The air distributor of a training glove sits in a small case on the back of the hand. Design the case's floor.

Datum: the middle of the front edge, on the underside; y is negative toward the wrist.

- It lies on the glove's cloth and must stay fixed there.
- The cover is 56 x 30 mm in plan, with 8 mm corners at the wrist and 1.5 mm at the front. It stands at z = 1.5 mm. At x = ±15, y = -8 it has slots 2 x 4.4 mm, from x = 13.7 to 15.7, with ledges at z = 11. There is free height to 12.7.
- A distributor channel, 6.4 mm wide, rests at z = 1.5 along y = -19.5.
- Four stopcocks each have a tang 5 mm wide, from about z = 2.0 to 3.6, centred at x = ±7.55 and ±22.65 and ending at y = -8.2 with 0.6 mm chamfers. The cocks lean outward, the inner two by 2.75° and the outer two by 8.25°. Each passes on up to 0.11 N m about its nearly vertical axis.
- Closed without tools.
- 30,000 a year.

Four stopcocks are turned by hand, and this floor has to take their torque. Each tang lies between two ribs 5.4 mm apart, which hold it over 5.9 mm: 110 / 5.9 = 19 N at each end. The ribs are 1.2 mm thick and only 2 mm high, to keep the bending at their roots small.

The plate is 1.5 mm ABS, injection moulded, with four 2 mm holes for sewing it to the cloth. Two more ribs, 6.6 mm apart, locate the distributor.

Two hooks, 1.2 mm thick, snap over the cover's ledges. They bend 0.5 mm over a free height of 9.7 mm: 1.5 x 1.26 x 0.5 / 9.7² = 1.0% strain.

A window through the plate under each barb lets the lower mould half form it without a slide. The hooks' flanks lean 4°, and so do the windows, so that steel closes on a slope and doesn't rub.

CAD program (build123d, mm):

```python
"""Manifold base."""

import math
from build123d import *

def pose(x, y, z, yaw=0, pitch=0, roll=0):
    return Pos(x, y, z) * Rot(0, 0, yaw) * Rot(pitch, 0, 0) * Rot(0, roll, 0)


SHUT_OFF = 4
TANG_W = 5
TANG_Z = -4.2
COCK_PITCH, COCK_FAN, COCK_AHEAD = 15.5, 5.5, 5.3
BOX_W, BOX_L, BOX_H, BOX_R, BOX_WALL = 56, 30, 13, 8, 1.5
AIR_Z = 7
LABEL_T = 0.3
HOOK_X, HOOK_Y, HOOK_W, HOOK_T, HOOK_BARB, HOOK_LEDGE = 15, -8, 4, 1.2, 0.6, 11
GUIDE_Y, GUIDE_L, GUIDE_H, GUIDE_PLAY = -5.2, 7, 2, 0.2  # the ribs beside each barrel's tang
SEWING_HOLES = [(x, y) for x in (-1.8, 1.8) for y in (-4, -11)]
CHANNEL_Y = -19.5
CHANNEL_W = 6.4
FRONT_PORTS = [(1.5 - k) * COCK_PITCH for k in range(4)]
FRONT_COCKS = [pose(x, COCK_AHEAD, AIR_Z, roll=COCK_FAN * x / COCK_PITCH) for x in FRONT_PORTS]
RIB = 1.2


def point(place, x=0, y=0, z=0):
    return (place * Pos(x, y, z)).position


def rib(x, y, length, width, z0, z1, draft=0.5):
    """A drafted block, length by width at z1 and growing toward z0."""
    grow = 2 * abs(z1 - z0) * math.tan(math.radians(draft))
    ends = [Wire.make_rect(length + g, width + g).moved(Pos(x, y, z)) for g, z in ((grow, z0), (0, z1))]
    return Solid.make_loft(ends, ruled=True)


def box_radii(inset):
    return BOX_R - inset, max(1.5 - inset, 0.6)


def box_plan(inset, z):
    """The manifold case from above: square at the front, rounded toward the wrist."""
    with BuildSketch(Plane.XY.offset(z)) as plan:
        with Locations((0, -BOX_L / 2)):
            Rectangle(BOX_W - 2 * inset, BOX_L - 2 * inset)
        for end, radius in zip((0, -1), box_radii(inset)):
            fillet(plan.vertices().group_by(Axis.Y)[end], radius)
    return plan.sketch


def hook_flanks():
    """A hook's flanks lean, and its window's with them, so that the mould's halves shut on a slope."""
    return rib(HOOK_X, HOOK_Y, BOX_L / 2, HOOK_W - 0.4, -1, BOX_H, SHUT_OFF)


def hook_windows():
    """The room under each barb, which the mould reaches through the base."""
    top, face, across = HOOK_LEDGE + 0.2, HOOK_X + HOOK_T / 2, 2 * HOOK_BARB
    window = rib(face, HOOK_Y, 2 * across, 2 * HOOK_W, -1, top, SHUT_OFF) & rib(face + HOOK_W, HOOK_Y, 2 * HOOK_W, 3 * HOOK_W, -1, top) & hook_flanks()
    return [window, window.mirror(Plane.YZ)]


back, face, top = HOOK_X - HOOK_T / 2, HOOK_X + HOOK_T / 2, BOX_H - LABEL_T - 0.1
with BuildPart() as part:
    extrude(box_plan(0, 0), amount=BOX_WALL)
    side = [(back - 0.15, 1), (face + HOOK_BARB, 1), (face + HOOK_BARB, HOOK_LEDGE + 0.6), (face - 0.2, top), (back, top)]
    with BuildPart(mode=Mode.PRIVATE) as hook:
        with BuildSketch(Plane.XZ.offset(-HOOK_Y)):
            Polygon(*side, align=None)
        extrude(amount=HOOK_W, both=True)
        add(hook_flanks(), mode=Mode.INTERSECT)
    add([hook.part, hook.part.mirror(Plane.YZ)])
    add(hook_windows(), mode=Mode.SUBTRACT)
    add([rib(0, CHANNEL_Y + side * (CHANNEL_W + RIB + 0.2) / 2, 9, RIB, 1, BOX_WALL + 2.5) for side in (1, -1)])
    tangs = [point(place, z=TANG_Z).X for place in FRONT_COCKS]
    add([rib(x + side * ((TANG_W + RIB) / 2 + GUIDE_PLAY), GUIDE_Y, RIB, GUIDE_L, 1, BOX_WALL + GUIDE_H) for x in tangs for side in (1, -1)])
    with Locations(*SEWING_HOLES):
        Hole(1)

result = part.part
```
